A robot's neck gears need protection when a child forces the head. Design the hub that joins a gearmotor's shaft to a pinion that can slip. Heights are from the motor's face.

- Shaft: 6 mm, ends at 14, flat to 5.5 over its last 11 mm.
- Motor screws: heads up to 4.15 high, reaching in to radius 8.2.
- Pinion: bore 10, at 11–21, free to turn on the hub, with a friction ring 10.2 × 18 × 1 on each side.
- Above, in order: a 1.5 mm washer, one or two disc springs (1.2 high together), another 1.5 mm washer, and an M10 × 1 lock nut 11.4 high. The washers' holes are 10.2 with flats 8.7 apart, and they must turn with the hub.

Spring force is up to 500 N; the pinion slips at up to 0.93 N m. Two per robot, 2,000 a year.

The stack fixes most heights, so the hub is a flanged sleeve, turned from free-cutting steel and then milled with two flats.

The 18 mm flange matches the friction ring. It starts 4.5 mm above the motor, 0.35 mm over the screw heads, and is 5.5 mm thick, enough for a radial M3 set screw that bears on the shaft's flat. The 6 mm bore stops at a shoulder 9.5 mm deep. The shaft's end seats there and sets the height. A 4 mm hole runs on to the far end.

The barrel is 9.96 mm, so the pinion turns freely on it. Flats 8.5 mm apart start halfway up the upper friction ring and drive both washers, so nothing rubs on the springs or works at the nut.

The M10 × 1 thread runs to the end, 1 mm past the nut with two springs fitted. At 500 N its core carries about 11 MPa.

The hub must be held while the nut is turned, and only 1 mm of chamfered flat stands out beyond the nut, too little for a spanner. The lock nut's own friction can reach several N m, and with no other hold would pass through the set screw into gearmotors rated at 0.5 and 0.6 N m. So the far end of the 4 mm hole is broached to a hexagon socket, 4.05 mm across flats and 5 mm deep, for a 4 mm key that passes through a hollow nut socket.

The part in OpenSCAD (millimetres):

```openscad
/*
Clutch hub. The pinion lies between two linings, on its flange and under a washer that its flats turn; it slips there when a child forces the head.

The solid is drawn from the flange's underside, which lies 4.5 above the motor's face; Z points away from the motor.
*/

$fn = 96;
eps = 0.01;

SIDES = [1, -1];  // left, right

// heights are from the motor's face
CLUTCH_Z = 4.5;
CLUTCH_FLANGE = 5.5;
PINION_W = 10;
CLUTCH_D = 10;
CLUTCH_FLATS = 8.5;

LINING = [10.2, 18, 1];  // the linings lie inside the pinion's root circle
KEYED_WASHER = [21, 1.5];
LOCK_NUT = [16, 8.4, 11.4];  // flats, thread, height

// a disc spring at 250 N; on two greased faces, friction 0.13, the pinion slips at 0.47 N m, or on two discs at 0.93; 3:1 gears make that 1.4 at the neck and 2.8 at the head
DISC_T = 0.5;
DISC_H = 0.7;

PINION_Z = CLUTCH_Z + CLUTCH_FLANGE + LINING[2];
WASHER_Z = PINION_Z + PINION_W + LINING[2];
MOTOR_SHAFT = 6;
MOTOR_OUT = 14;

function upper_washer_z(discs) = WASHER_Z + KEYED_WASHER[1] + DISC_H + (discs - 1) * DISC_T;

CLUTCH_END = upper_washer_z(2) + KEYED_WASHER[1] + LOCK_NUT[2] + 1 - CLUTCH_Z;
CLUTCH_FLATS_Z = WASHER_Z - LINING[2] / 2 - CLUTCH_Z;
CLUTCH_SEAT = MOTOR_OUT - CLUTCH_Z;  // the shoulder on which the motor's shaft stops
CLUTCH_VENT = 4;  // the hole beyond it
CLUTCH_KEY = [4.05, 5];  // hexagon socket in the far end, across flats and depth: a 4 mm key holds the hub there while the nut is turned
FLANGE_D = 18;
EDGE = 0.4;  // chamfers on the flange and the bore's mouth
END_EDGE = 0.6;  // chamfer on the far end


// The room of a hexagon socket, from its top down.
module socket(across_flats, top, depth) {
    translate([0, 0, top - depth])
        cylinder(d = across_flats / cos(30), h = depth + eps, $fn = 6);
}

// The lathe outline, with its outer edges broken, turned about Z.
module turned_hub() {
    bore = MOTOR_SHAFT / 2;
    flange = FLANGE_D / 2;
    body = (CLUTCH_D - 0.04) / 2;
    vent = CLUTCH_VENT / 2;

    rotate_extrude()
        polygon([
            [bore + EDGE, 0],
            [flange - EDGE, 0],
            [flange, EDGE],
            [flange, CLUTCH_FLANGE - EDGE],
            [flange - EDGE, CLUTCH_FLANGE],
            [body, CLUTCH_FLANGE],
            [body, CLUTCH_END - END_EDGE],
            [body - END_EDGE, CLUTCH_END],
            [vent, CLUTCH_END],
            [vent, CLUTCH_SEAT],
            [bore, CLUTCH_SEAT],
            [bore, EDGE]
        ]);
}

module hub() {
    difference() {
        turned_hub();

        translate([0, 0, CLUTCH_FLANGE / 2])
            rotate([0, 90, 0])
                cylinder(d = 3, h = 10);

        socket(CLUTCH_KEY[0], CLUTCH_END, CLUTCH_KEY[1]);

        for (side = SIDES)
            translate([-CLUTCH_D, side > 0 ? CLUTCH_FLATS / 2 : -CLUTCH_FLATS / 2 - CLUTCH_D, CLUTCH_FLATS_Z])
                cube([2 * CLUTCH_D, CLUTCH_D, CLUTCH_END - CLUTCH_FLATS_Z + eps]);
    }
}

hub();
```
